The stem of our needle valve meters and shuts off HF, HCl, sulphuric acid and pure water, and must stay put when its drive loses power. Heights are in mm from the port axis, valve shut.

- Seat: 11° half-angle, 7.2 across at 0, open down to −7, crossed by a straight 4 mm passage.
- Body thread: 14.29 × 2.54 Acme, 5.8 to 21.9; above it a 14.6 bore.
- Stop ring: underside at 35, bore 11.8; it ends the 7.62 lift.
- Packing: grips 11.5 from 36.8 to 40.0, dragging about 0.25 N m.
- Handle: socket top at 67.5, flats 9 apart, drawn down by an M4 screw reaching 12 deep.

The drive gives 1.2 N m at most. Liquid: 12.4 bar up to 21 °C, falling to 3.4 bar at 148 °C; no metal, filler or pigment in it. The seat creeps, so allow 2.5 of sinking. 3,000 a year.

Natural PFA bears the acids and the heat. A solid bar 14 mm thick won't mould true, so the stem is turned from rod and its flats are milled.

The 11° cone closes both sides of the passage. Three turns lift its tip to 3.1 mm above the port axis, 1.1 clear of the passage, and a 14.3 mm collar then meets the stop ring. Tip, thread and collar each have 2.5 mm of room below, to follow the seat.

At 12.4 bar the liquid pushes on the 11.5 mm shank with 129 N. Through the lead that is 129 × 2.54 / (2π) = 52 N mm, against 250 of drag, so the stem stays put.

Cold, the flats are weakest in torsion. Taken as an ellipse, less 3% for the screw hole, they have 0.97 × π × 5.75 × 4.5² / 2 = 177 mm³. 1.2 N m gives 6.8 MPa; PFA yields in shear near 8. Hot, the 11.2 mm thread relief may yield sooner, which has to be tested.

The model, in CadQuery:

```python
"""Stem."""

from math import radians, tan
import cadquery as cq

SEAT_D = 7.2
SEAT_ANGLE = 11
SEAT_TOP = 5
LEAD_D, LEAD, TURNS = 14.29, 2.54, 3  # 9/16-10 Acme
OVERTRAVEL = 2.5  # room under tip, thread and collar, into which the plug follows a seat that creeps or wears
LEDGE = 35
STEM_D = 11.5
STEM_TIP = -4.5
STEM_TOP = 67.5
FLATS = 9
FLATS_L = 13
COLLAR_D, COLLAR_H, RELIEF_D, RELIEF_W, STEM_TAP = 14.3, 3, 11.2, 4, 13.5
LIFT = TURNS * LEAD
COLLAR_Z = LEDGE - LIFT - COLLAR_H
LEAD_FLOOR = SEAT_TOP + 0.8
PLUG_TOP = LEAD_FLOOR + OVERTRAVEL


def widened(d, length, angle):
    """The diameter of a cone of that half angle, length further on."""
    return d + 2 * length * tan(radians(angle))


def revolved(*outline):
    """A round body from its outline of (diameter, z)."""
    return cq.Workplane("XZ").polyline([(d / 2, z) for d, z in outline]).close().revolve(360, (0, 0, 0), (0, 1, 0))


def stem_outline():
    """From the tip upward: plug, thread, relief, collar, shank."""
    plug = [(widened(SEAT_D, z, SEAT_ANGLE), z) for z in (STEM_TIP, PLUG_TOP)]
    return [*plug, (LEAD_D, PLUG_TOP + 1.2), (LEAD_D, COLLAR_Z - RELIEF_W), (RELIEF_D, COLLAR_Z - RELIEF_W), (RELIEF_D, COLLAR_Z),
            (COLLAR_D, COLLAR_Z), (COLLAR_D, COLLAR_Z + COLLAR_H), (STEM_D, COLLAR_Z + COLLAR_H), (STEM_D, STEM_TOP - 0.6), (STEM_D - 1.2, STEM_TOP)]


top = cq.Workplane("XY", origin=(0, 0, STEM_TOP))

result = (
    revolved((0, STEM_TIP), *stem_outline(), (0, STEM_TOP))
    .cut(top.circle(2).extrude(-STEM_TAP))  # M4
    .cut(top.rarray(1, FLATS + 4, 1, 2).rect(STEM_D, 4).extrude(-FLATS_L))
)
```
